A robot's ball-shaped head hangs on this arm and nods about a level axis through its centre, 137 mm forward of the neck's turning axis and 4 up from the neck's underside. The neck's top is at 48.5, with M3 threads at x −9 and 8, y ±16.5; a servo stands out of it to 67 between x −10 and 30. The nodding servo, 40 × 20 × 26 mm, faces left with its output face 16 mm from the middle. On the right, the head's bearing needs an M4 fixing on the same axis, and a balance spring hooks on 40 mm up the arm, 36 mm from the middle. The ball's rear slot, 56 mm wide with a rim of 101.2 mm inner radius, sweeps from 69° to 226° from straight ahead as the head nods. No finger may get in. Leads pass from neck to ball. A hand may press 50 N on the 0.82 kg head, up to 120 mm ahead of its axis. Yearly need: five.

The arm must reach over the neck's servo and down into the ball, carry leads and close the slot. One hollow piece of sintered PA12 does all of this. It is printed on its side so the layers run along the arch.

The arch rises to 80 mm and drops into the ball as a box 35 mm wide and 28 deep with 2.2 mm walls. Hand and head together give about 14 N m at the neck's axis. Just ahead of the neck the box is only 21 deep and takes about 11.5 N m, so it sees about 8 MPa; where the leads' window takes 22 mm out of its upper wall, some 9 N m give much the same. About the arm's front edge, 41 mm ahead of that axis, 12 N m remain, or roughly 85 N on each rear M3 screw.

A curved shutter, 64 mm wide, spans 60° to 235°, so it covers the slot at every nod. It runs 1 mm inside the rim, and ribs stiffen it.

The servo sits in a side pocket with a groove for its lead. The opposite side has a boss for the bearing's M4 insert and a peg for a balance spring.

The part in build123d (millimetres):

```python
"""Tilt arm."""

from math import cos, radians, sin
from build123d import *

SIDES = (1, -1)  # left, right
COUPLER_TOP = 35
NECK_R = 24
NECK_WALL = 2.2
NOSE_L = 41
ARM_W = 35
HOOD_SCREWS = [(x, s * 16.5) for x in (-9, 8) for s in SIDES]
SERVO_X, SERVO_W, SERVO_H, SERVO_TAB_Z, SERVO_TAB_T = (-10, 30), 20, 26, 7.5, 2.5
SERVO_PLAY = 1.2
SERVO_BOOT = (3, 4)
SERVO_LEAD_Z = 4 - SERVO_H
SERVO_HOLES = [(x, s * 5) for x in (-14, 34) for s in SIDES]
HORN_TOP = 6
PAN_SERVO_Z = COUPLER_TOP + HORN_TOP
NECK_H = PAN_SERVO_Z + SERVO_TAB_Z
REACH, RISE, ARM_ANGLE, ARM_T, ARCH_TOP, ARCH_UNDER, ARCH_TAIL = 137, 4, 137, 28, 80, 59, 61
TILT_SERVO_Y = 16
CHEEK_Y = TILT_SERVO_Y + HORN_TOP
ARM_PEG_R = 40
PEG_D = 9
PEG_NECK = (6, 2)
BALANCE_Y = 36
BALANCE_SPRING = {"wire": 1, "outer": 11, "active_coils": 26, "free_length": 46, "initial_tension": 2.5}  # 0.39 N/mm; its lengths include the hooks
BALL_R = 105
BALL_T = 1.8
SLOT_W = 56
LIP_R = BALL_R - BALL_T - 2
SLOT_RIM_W = 4
SHUTTER_GAP, SHUTTER_ANGLES, SHUTTER_RIB = 1, (60, 235), 8  # the gap is to the ball's lip and the slot's rim
CLEAR = {2.2: 2.6, 2.9: 3.2, 3: 3.4, 4: 4.5, 5: 5.5, 6: 6.6}
PILOT = {2.2: 1.7, 2.9: 2.3}
X = Vector(1, 0, 0)
Y = Vector(0, 1, 0)
UP, DOWN = (Align.CENTER, Align.CENTER, Align.MIN), (Align.CENTER, Align.CENTER, Align.MAX)


def polar(radius, angle):
    return Vector(radius * cos(radians(angle)), radius * sin(radians(angle)))


def facing(origin, way, x_dir=None):
    return Plane(origin=origin, x_dir=x_dir, z_dir=way).location


ALONG_ARM = Vector(cos(radians(ARM_ANGLE)), 0, sin(radians(ARM_ANGLE)))
TILT_SERVO = facing((REACH, TILT_SERVO_Y, RISE), Y, ALONG_ARM)
ARM_PEG = facing(Vector(REACH, 0, RISE) + ALONG_ARM * ARM_PEG_R, -Y)


def drill(places, diameter, start, end, frame=Location()):
    """Holes along the frame's z in the piece being built."""
    with Locations(*(frame * Pos(Vector(p).X, Vector(p).Y, (start + end) / 2) for p in places)):
        Cylinder(diameter / 2, abs(end - start), mode=Mode.SUBTRACT)


def boss(places, diameter, start, end, frame=Location()):
    with Locations(*(frame * Pos(Vector(p).X, Vector(p).Y, (start + end) / 2) for p in places)):
        Cylinder(diameter / 2, abs(end - start))


def peg(start, frame):
    """A peg for the balance spring, with a neck for its hook."""
    (neck, head_t), half = PEG_NECK, BALANCE_SPRING["outer"] / 2 + 0.5
    boss(CENTRE, PEG_D, start, BALANCE_Y - half, frame)
    boss(CENTRE, neck, start, BALANCE_Y + half, frame)
    boss(CENTRE, neck + 2, BALANCE_Y + half, BALANCE_Y + half + head_t, frame)


def ball_band(inner, outer, across, start):
    """The section of a band of a hollow ball, between two values of y, ready to be revolved about -y from the angle start over x."""
    with BuildSketch() as section:
        Circle(outer)
        Circle(inner, mode=Mode.SUBTRACT)
        with Locations((0, across[0])):
            Rectangle(2 * outer, across[1] - across[0], align=(Align.MAX, Align.MIN), mode=Mode.INTERSECT)
    return Rot(0, 180 - start, 0) * section.sketch


CENTRE = [(0, 0)]


def neck_plan(length, inset=0):
    with BuildSketch() as plan:
        Circle(NECK_R - inset)
        Rectangle(length - inset, ARM_W - 2 * inset, align=(Align.MIN, Align.CENTER))
        fillet(plan.vertices().filter_by(lambda v: 0 < v.X < NECK_R), 10 + inset)
    return plan.sketch


def arm_side(inset, reach):
    """The arm from the side: up from the neck, over the arch and down to reach short of the ball's centre."""
    centre, along, half = Vector(REACH, RISE), polar(1, ARM_ANGLE), ARM_T / 2 - inset
    over, under = (centre + polar(s * half, ARM_ANGLE - 90) for s in SIDES)
    level = lambda start, height: start + along * ((height - start.Y) / along.Y)
    top, tail, nose = ARCH_TOP - inset, inset - NECK_R - 1, NOSE_L - inset
    crown, knee, throat = Vector(0, top), level(over, top), level(under, ARCH_UNDER + inset)
    with BuildSketch(Plane.XZ) as side:
        Polygon((tail, NECK_H), (nose, NECK_H), (nose, ARCH_UNDER + inset), throat, under + along * reach, over + along * reach, knee, crown, (tail, ARCH_TAIL - inset / 2), align=None)
        for corner, radius in ((knee, 55 - inset), (crown, 55 - inset), (throat, 12 + inset), (Vector(nose, ARCH_UNDER + inset), 5 + inset)):
            fillet(side.vertices().sort_by_distance(corner)[0], radius)
        if reach < 0:
            fillet(side.vertices().sort_by_distance(centre)[:2], 5)
    return side.sketch


pad = -SERVO_TAB_Z - SERVO_TAB_T
with BuildPart(mode=Mode.PRIVATE) as room:
    extrude(neck_plan(2 * REACH, NECK_WALL), amount=ARCH_TOP)
    extrude(arm_side(NECK_WALL, SERVO_X[1] + 11), amount=NECK_R, both=True, mode=Mode.INTERSECT)
    drill(HOOD_SCREWS, 9, 0, ARCH_TOP)
with BuildPart() as arm:
    extrude(Pos(0, 0, -REACH) * neck_plan(2 * REACH), amount=2 * REACH)
    extrude(arm_side(0, -21), amount=NECK_R + 1, both=True, mode=Mode.INTERSECT)
    roof = [f for f in arm.faces() if f.normal_at().Z > 0.5 and f.center().X < REACH]
    fillet([e for e in arm.edges() if sum(any(e.is_same(own) for own in f.edges()) for f in roof) == 1 and e.center().X < REACH], 3.5)
    # The shutter closes the ball's slot above and below the arm at every tilt; its ribs go on from the arm's walls
    outer, half, (start, end) = LIP_R - SHUTTER_GAP, SLOT_W / 2 + SLOT_RIM_W, SHUTTER_ANGLES
    ribs = [ball_band(outer - SHUTTER_RIB, outer - BALL_T / 2, (y, y + NECK_WALL), start) for y in (-ARM_W / 2, ARM_W / 2 - NECK_WALL)]
    for section in (ball_band(outer - BALL_T, outer, (-half, half), start), *ribs):
        revolve(Pos(REACH, 0, RISE) * section, Axis((REACH, 0, RISE), -Y), end - start)
    add(room.part, mode=Mode.SUBTRACT)
    with Locations(TILT_SERVO * Pos(SERVO_X[1] + 9, 0, pad)):
        Box(80, 2 * ARM_T, 20, align=(Align.MAX, Align.CENTER, Align.MIN), mode=Mode.SUBTRACT)
    with Locations(TILT_SERVO * Pos(sum(SERVO_X) / 2, 0, 0)):
        Box(SERVO_X[1] - SERVO_X[0] + SERVO_PLAY, SERVO_W + SERVO_PLAY, SERVO_H + 0.5, align=DOWN, mode=Mode.SUBTRACT)
    with Locations(TILT_SERVO * Pos(SERVO_X[1] + 6, 0, SERVO_LEAD_Z - 0.5)):  # the servo's plug goes ahead through this tunnel
        Box(16, 11, 7, mode=Mode.SUBTRACT)
    with Locations(TILT_SERVO * Pos(SERVO_X[1], 0, SERVO_LEAD_Z)):  # its boot and lead follow down this groove
        Box(2 * (SERVO_BOOT[0] + 4), SERVO_BOOT[1] + 0.6, SERVO_H, align=UP, mode=Mode.SUBTRACT)
    with BuildSketch(Plane(TILT_SERVO * facing((58, 0, -TILT_SERVO_Y), Y, X))):  # the cables' window
        RectangleRounded(26, 22, 6)
    extrude(amount=ARM_T, mode=Mode.SUBTRACT)
    drill(SERVO_HOLES, PILOT[2.9], pad - 7.8, pad, TILT_SERVO)
    idler = facing((REACH, 0, RISE), -Y)
    boss(CENTRE, 14, ARM_W / 2 - 1, CHEEK_Y - 2, idler)
    drill(CENTRE, 5, CHEEK_Y - 10, CHEEK_Y, idler)  # for an M4 insert
    peg(ARM_W / 2 - 1, ARM_PEG)
    drill(HOOD_SCREWS, CLEAR[3], NECK_H, ARCH_TOP)
    drill(HOOD_SCREWS, 6.2, NECK_H + 5, ARCH_TOP)

result = arm.part
```
